The upper head of an indoor pet robot needs a dark housing that hides a camera, two infrared night lamps and lit icons, and carries a push-down cap that pets stamp on with 100 N. Taking the floor under the wheel axle as datum, x toward the tail, it sits on a body arch of 43.6 mm radius about z 38 and is screwed from below at x −20, y ±48, z 78 and x 0, y ±47, z 82.2; an 18.5 mm camera bezel enters its front level at z 75, a microphone listens at z 98, and an inner frame hangs from x −33, y ±13, z 98. The cap slides on two 4.6 mm posts at x −11, y ±47, which reach down to z 85.5, and works a switch at x −15.5, z 102.8 after 1 mm at most. Drips that get under the cap must not reach the electronics; 50,000 a year.

Polycarbonate is chosen for its toughness under a stamp, and a dark grade passes infrared, so the lamps shine through the 2 mm wall and need no openings.

A closed roof at z 103.5 to 105.5 separates the cap from the electronics. Each hole in it is raised: the switch's collar stands 3 mm above the roof and the post sleeves 4.9 mm. Water collects on the roof and leaves by a 9 mm wide slit in the front, cut 0.3 mm below the roof's surface. In the middle of the face the slit would lie straight above the microphone hole, less than 7 mm higher, and the water would run over that hole and could wet the microphone. The slit therefore sits 15 mm toward the heart window, and the water runs down between heart and bezel. It reaches in to x −34, since the wall curves back there: ending 1 mm further forward, it would stay shut over more than a third of its width.

The sleeves are 25 mm long with 0.4 mm of play, so the cap tilts by less than 1° when it is pressed at one end. The collar, 13 mm across, is also the cap's stop and keeps the stamp off the switch. How far the roof bends there is to be tested.

The part is injection moulded with the core rising to the roof. Bezel hole, microphone hole, icon windows and slit all run level, so one slide forms them all.

CAD program (FreeCAD, mm):

```python
"""Visor."""

import math

import FreeCAD as App
import Part
from FreeCAD import Vector

SIDES = (-1, 1)
WALL = 2
DRAFT = 0.7
PILOT = 1.75
BITE = 4.6
BOSS = 4.8
AXLE_Z = 38
DECK_Z = 45
ARCH_R = 43.6
ARCH_BLEND = 4
CHIN_ANGLE = 133
HEAD_X, BACK_FULLNESS = -11, 2.3
HEAD_ROWS = [  # height, reach in front of HEAD_X, reach behind it, half width, fullness in front (2 is an ellipse)
    (18, 40.2, 29, 64, 2.3), (34, 39.8, 28.6, 63.6, 2.16), (50, 38.8, 28.2, 63.2, 2.02), (66, 36.1, 27.7, 62.7, 2.02),
    (82, 32.8, 27.2, 61.7, 2.07), (98, 29.6, 26.3, 60.1, 2.14), (114, 26.4, 25.3, 58.4, 2.2), (130, 23.2, 24.3, 56.7, 2.25)]
CROWN, CROWN_R = (0.4, 120), (90, 270)  # top of the cap (x, z); its radii lengthwise and across
LENS_Z = 75
LENS_RING_D = 18.5
MIC_Z, MIC_HOLE = 98, 1.3
HEART_AT, SHUTTER_AT, SHUTTER_D, SIGNAL_AT = (30.2, 16), (-26.5, 16.4), 12.4, (-33.4, 10)  # from the lens, as seen from the front
APERTURE_R, BLADE_GAP = 2.5, 1.3
HEART = [(0, -7.5), (4, -3.6), (7, 1), (6.3, 5.4), (3, 7.3), (0, 5.2), (-3, 7.3), (-6.3, 5.4), (-7, 1), (-4, -3.6)]
CAP_T = 2
CAP_GAP = 1.5
CAP_POST = (-11, 47)
CAP_POST_D = 4.6
ROOF_Z = 103.5
ROOF_T = 2
SLEEVE_Z = (85.5, 110.4)
COLLAR_Z = 108.5
COLLAR_D = 13
HEAD_SCREWS = [(-20, 48, 78), (0, 47, 82.2)]  # x, y, top of the pad
HEAD_BOARD_X = -18.5
FRAME_Z, FRAME_EAR, FRAME_EAR_Z = (8.5, 10.5), (-33, 13), 98
CALL_AT = (-15.5, 0)


def slope(angle):
    return math.tan(math.radians(angle))


def polar(r, angle):
    return r * math.cos(math.radians(angle)), r * math.sin(math.radians(angle))


def both(points):
    """Each point on the left and on the right."""
    return [(p[0], side * p[1], *p[2:]) for p in points for side in SIDES]


def block(x0, x1, y0, y1, z0, z1):
    return Part.makeBox(abs(x1 - x0), abs(y1 - y0), abs(z1 - z0), Vector(min(x0, x1), min(y0, y1), min(z0, z1)))


def peg(x, y, root, tip, d, draft=DRAFT):
    """A round pin, or the hole that one leaves: d across at its tip and wider at its root."""
    height, base, way = abs(tip - root), Vector(x, y, root), Vector(0, 0, tip - root)
    if not draft:
        return Part.makeCylinder(d / 2, height, base, way)
    return Part.makeCone(d / 2 + height * slope(draft), d / 2, height, base, way)


def pilot(x, y, mouth, bottom):
    """The hole for a thread-forming screw: straight where the thread bites, drafted beyond."""
    rest = abs(bottom - mouth) - BITE
    if rest < 1:
        return peg(x, y, mouth, bottom, PILOT, 0)
    step = mouth + math.copysign(BITE, bottom - mouth)
    return peg(x, y, mouth, step, PILOT, 0).fuse(peg(x, y, step, bottom, PILOT - 2 * rest * slope(1), 1))


def outline(points):
    return Part.Face(Part.makePolygon(points + points[:1]))


def arc_xz(x, z, r, start, size):
    """An arc in the plane y = 0: its two ends and its edge."""
    points = []
    for angle in (start, start + size / 2, start + size):
        dx, dz = polar(r, angle)
        points.append(Vector(x + dx, 0, z + dz))
    return points[0], points[2], Part.Arc(*points).toShape()


def head_wire(ref, inset, height):
    """The head's outline at the height ref, moved in by inset and set at the level height."""
    low, high = next((a, b) for a, b in zip(HEAD_ROWS, HEAD_ROWS[1:]) if ref <= b[0])
    front, back, half, fullness = (a + (b - a) * (ref - low[0]) / (high[0] - low[0]) for a, b in zip(low[1:], high[1:]))
    points = []
    for k in range(24):
        c, s = polar(1, 15 * k)
        length, n = (back, BACK_FULLNESS) if c > 0 else (front, fullness)
        reach = (abs(c) ** n + abs(s) ** n) ** (-1 / n)
        points.append(Vector(HEAD_X + (length - inset) * c * reach, (half - inset) * s * reach, height))
    curve = Part.BSplineCurve()
    curve.interpolate(Points=points, PeriodicFlag=True, Parameters=[float(k) for k in range(25)])
    return Part.Wire([curve.toShape()])


def head(inset=0):
    return Part.makeLoft([head_wire(row[0], inset, row[0]) for row in HEAD_ROWS], True, False, False, 8)


def head_prism(ref, *levels):
    """One outline of the head, ruled through levels of (inset, height)."""
    return Part.makeLoft([head_wire(ref, inset, z) for inset, z in levels], True, True)


def under_deck():
    """All that lies under the deck, the arch and the slope down to the chin."""
    rise = math.degrees(math.asin((DECK_Z + ARCH_BLEND - AXLE_Z) / (ARCH_R + ARCH_BLEND)))
    _, arch_end, arch = arc_xz(0, AXLE_Z, ARCH_R, rise, CHIN_ANGLE - rise)
    x, z = polar(ARCH_R + ARCH_BLEND, rise)
    _, deck, blend = arc_xz(x, AXLE_Z + z, ARCH_BLEND, 180 + rise, 90 - rise)
    dx, dz = polar(60, CHIN_ANGLE + 90)
    chin = arch_end + Vector(dx, 0, dz)
    rest = Part.makePolygon([arch_end, chin, Vector(chin.x, 0, 0), Vector(170, 0, 0), Vector(170, 0, deck.z), deck])
    face = Part.Face(Part.Wire([blend, arch, rest]))
    return face.translated(Vector(0, -110, 0)).extrude(Vector(0, 220, 0))


def over_crown(drop=0):
    """All that lies over the cap's dome, lowered by drop."""
    back, front, arc = arc_xz(CROWN[0], CROWN[1] - CROWN_R[0], CROWN_R[0] - drop, 50, 90)
    rest = Part.makePolygon([front, Vector(front.x, 0, 170), Vector(back.x, 0, 170), back])
    face = Part.Face(Part.Wire([arc, rest]))
    centre, axis = Vector(0, 0, CROWN[1] - CROWN_R[1]), Vector(1, 0, 0)
    return face.rotated(centre, axis, -22).revolve(centre, axis, 44)


# Seen from the front: x to the robot's right-hand side of the view, y up, z out of the face
FACE = App.Placement(Vector(HEAD_BOARD_X, 0, LENS_Z),
                     App.Rotation(Vector(0, -1, 0), Vector(0, 0, 1), Vector(-1, 0, 0), "ZXY"))


def icon_outlines(side, grow=0):
    """The heart on the robot's own left (the right as seen from the front), the shutter and the signal fan on its right."""
    if side < 0:
        size = 1 + grow / 5
        return [outline([Vector(HEART_AT[0] + x * size, HEART_AT[1] + y * size, 0) for x, y in HEART])]
    apex = Vector(*SIGNAL_AT) - Vector(*polar(1.6 * grow, 140))
    fan = [apex] + [apex + Vector(*polar(4 + 2.6 * grow, angle)) for angle in (100, 140, 180)]
    tip = Vector(APERTURE_R, 0, 0) + Vector(*polar(BLADE_GAP - 2 * grow, 90))
    disc = Part.Face(Part.Wire([Part.makeCircle(SHUTTER_D / 2 + grow)]))
    blade = outline([tip, tip + Vector(*polar(12, 60)), tip + Vector(*polar(12, 120))]).common(disc).Faces[0]
    return [Part.Face(Part.Wire([Part.makeLine(fan[0], fan[1]), Part.Arc(*fan[1:]).toShape(), Part.makeLine(fan[3], fan[0])])),
            *[blade.rotated(Vector(0, 0, 0), Vector(0, 0, 1), 60 * k + 15).translated(Vector(*SHUTTER_AT)) for k in range(6)]]


def face_openings(out=40):
    """Lens, microphone and icon windows, and the slit under the cap, which drains the visor's roof between heart and lens, clear of the microphone."""
    holes = [peg(0, 0, out, 20, LENS_RING_D - 0.1, 0.6), peg(0, MIC_Z - LENS_Z, out, 19, MIC_HOLE, 0), block(10.5, 19.5, ROOF_Z + ROOF_T - 0.3 - LENS_Z, 35, out, 15.5)]
    bottom = FRAME_Z[1] + 1
    holes += [face.translated(Vector(0, 0, bottom)).extrude(Vector(0, 0, out - bottom)) for side in SIDES for face in icon_outlines(side, 0.1)]
    return [hole.transformed(FACE.toMatrix()) for hole in holes]


def cap_bores():
    return [peg(x, y, SLEEVE_Z[1], SLEEVE_Z[0], CAP_POST_D + 0.4) for x, y in both([CAP_POST])]


roof = ROOF_Z + ROOF_T
visor = head().cut([over_crown(CAP_T + CAP_GAP), under_deck()])
visor = visor.cut(head(WALL).common(block(-60, 30, -70, 70, 0, ROOF_Z)))
visor = visor.cut(head_prism(112, (WALL + 0.1, roof), (WALL - 0.2, 125)))
# Bosses to the body and for the frame
screws = both(HEAD_SCREWS + [(*FRAME_EAR, FRAME_EAR_Z)])
visor = visor.fuse([peg(x, y, roof - 1, z, BOSS) for x, y, z in screws]).removeSplitter()
visor = visor.cut([pilot(x, y, z, min(z + 18, roof - 1.2)) for x, y, z in screws])
# Sleeves for the cap's posts and a collar round its plunger: every hole in the roof stands above the drain
sleeves = [peg(x, y, roof - 1, z, CAP_POST_D + 3.4) for x, y in both([CAP_POST]) for z in SLEEVE_Z]
visor = visor.fuse(sleeves + [peg(*CALL_AT, roof - 1, COLLAR_Z, COLLAR_D)]).removeSplitter()
visor = visor.cut(cap_bores() + [peg(*CALL_AT, COLLAR_Z, ROOF_Z, COLLAR_D - 4.8)])
visor = visor.cut(face_openings())

result = visor
Part.show(result)
```
